- Lines the hole where a supply cord leaves a robot's plastic shell, and keeps the cord off the hole's edge.
- Cord: round, 5 mm across, running level through the wall.
- Wall: leans 12° from square to the cord, 2.2 mm thick measured along it, and curves round an upright axis, at a radius of 67 mm outside; round hole of 7.2 mm on the cord's axis.
- It is pushed in from outside and must stay in by itself.
- A clamp about 10 mm further inside takes the cord's pull, so the grommet sees only bending and rubbing.
- Splashes, sunlight, 0 to 40 °C.
- 50,000 a year.

The piece has to squeeze through a 7.2 mm hole and then fill it, so it is soft: TPE, which the moulding presses run without a curing step.

A groove 7.2 mm across and 2.2 mm wide takes the wall. It leans 12° with the wall, so both lips lie along it. The groove's sides are flat, and the wall curves: to left and right of the cord it falls 0.15 mm away from the collar's edge and presses 0.13 mm into the inner lip's, which the soft lips take up. Outside is a collar of 9 mm, standing 2.4 mm proud with a bevelled edge. Inside, a lip of 8.2 mm holds 0.5 mm a side behind the hole, and tapers to 6.6 mm to start the push. The bore is 5 mm, close on the cord.

The groove would lock the piece in a mould that opened along the cord. The mould opens across it instead, square to the plane of the lean, so that the leaning groove comes free. A single core pin forms the bore.

The part in FreeCAD (millimetres):

```python
"""Cord grommet. Along Z from the shell's outside; its groove leans as the wall does."""

import math
import FreeCAD as App
import Part
from FreeCAD import Vector

END_X, BODY_R, SIDE_WALL = 66.5, 68.5, 2.2
SEAM_Z = 46
SHELL_LEAN = 12
CORD_Z = 54
CORD_D = 5
CORD_HOLE = 7.2
GROMMET_D = 9
GROMMET_X = 136


def lean(height, angle):
    return abs(height) * math.tan(math.radians(angle))


def tilted(z, angle):
    """A plane through the axis at z that falls toward +X by the angle."""
    return App.Placement(Vector(0, 0, z), App.Rotation(Vector(0, 1, 0), angle))


def rod(at, z0, z1, d):
    return Part.makeCylinder(d / 2, abs(z1 - z0), Vector(*at, min(z0, z1)))


def lathed(points):
    """A solid of revolution about Z from its section, as (radius, height)."""
    section = Part.makePolygon([Vector(r, 0, z) for r, z in points + points[:1]])
    return Part.Face(section).revolve(Vector(0, 0, 0), Vector(0, 0, 1), 360)


WALL_X = END_X + BODY_R - 0.1 - lean(CORD_Z - SEAM_Z - 2, SHELL_LEAN)  # the shell's outside, where the cord leaves

collar, barb = GROMMET_X - WALL_X, -SIDE_WALL - 4.5
depth = SIDE_WALL * math.cos(math.radians(SHELL_LEAN))
groove = Part.makeCylinder(GROMMET_D, depth, Vector(0, 0, -depth))
groove = groove.transformed(tilted(0, -SHELL_LEAN).toMatrix())
groove = groove.cut(rod((0, 0), barb, collar, CORD_HOLE))

r = GROMMET_D / 2
grommet = lathed([(CORD_D / 2, barb), (CORD_HOLE / 2 - 0.3, barb), (r - 0.4, -SIDE_WALL - 1.6), (r - 0.4, -SIDE_WALL / 2), (r, -SIDE_WALL / 2), (r, collar - 0.9),
                  (r - 0.9, collar), (CORD_D / 2, collar)])
grommet = grommet.cut(groove).removeSplitter()

result = grommet
Part.show(result)
```
